In a magnetic crawler wheel, two of these parts lead the flux of an axially magnetised ring, 125.5 mm outside, 90 mm inside and 16 mm wide, into the steel below; the wheel must pull about 630 N across 1 mm of paint. Each lies with one face on the magnet, round an 89.8 mm barrel, and is clamped on its other face by an aluminium rim of 125 mm diameter. The rubber treads beside it run at 130 mm diameter, sink by up to 0.6 mm on the tightest curve and wear by 0.5 mm, and the part may never touch the plating; it works in sea water and grit, and 80 are needed a year.

Flux wants soft iron, so this is mild steel S235, turned from tube to save boring. Zinc plating protects it, and the bare clamping rim ties it to the wheel's anode where grit scratches through.

The outside diameter is the main choice. Every tenth nearer the plating adds pull, but sinking and wear take 1.1 mm. At 127.6 mm the ring lies 1.2 mm below a new tread, so 0.1 mm is left at the worst, if the ring runs true. But its bore has 0.2 mm of play on the barrel, so it can sit 0.1 mm off centre, and then nothing is left. The outer tread's rim has the same play on the barrel, and if it sits off the other way, the ring beside it touches. The two rings must therefore be lined up by their outsides when they are potted to the magnet. Before the rim is clamped tight, both rings and that rim must then be centred with a dial gauge to 0.05 mm of runout, which is 0.025 mm off centre each and leaves 0.05 mm.

It is 10 mm wide at the rim, where the flux gathers on its way out. Near the bore, on the side away from the magnet, the steel carries little. There I turn off a cone, 15 mm radially and 9 mm axially, which saves 166 g a ring. A flat land from 120 mm diameter outward remains for the clamping rim. The 90 mm bore matches the magnet's and slides over the barrel.

The part in CadQuery (millimetres):

```python
"""Pole ring. Its face at z = 0 lies on the magnet. The zinc-plated land of its other face is clamped on bare metal of hub or cover, and so reaches the wheel's anode."""

import cadquery as cq

WHEEL_D = 130
LEAD = 0.5
POLE_W = 10
POLE_DROP = 1.2
RING_BORE = 90
POLE_RELIEF = (15, 9)  # radial and axial legs of the corner that carries least flux
POLE_D = WHEEL_D - 2 * POLE_DROP

pole = (
    cq.Workplane("XZ")
    .polyline([
        (RING_BORE / 2, 0),
        (POLE_D / 2, 0),
        (POLE_D / 2, POLE_W),
        (RING_BORE / 2 + POLE_RELIEF[0], POLE_W),
        (RING_BORE / 2, POLE_W - POLE_RELIEF[1]),
    ])
    .close()
    .revolve(360, (0, 0, 0), (0, 1, 0))
    .faces("<Z").edges().chamfer(LEAD)
    .faces(">Z").edges(cq.selectors.RadiusNthSelector(-1)).chamfer(LEAD)
)

result = pole
```
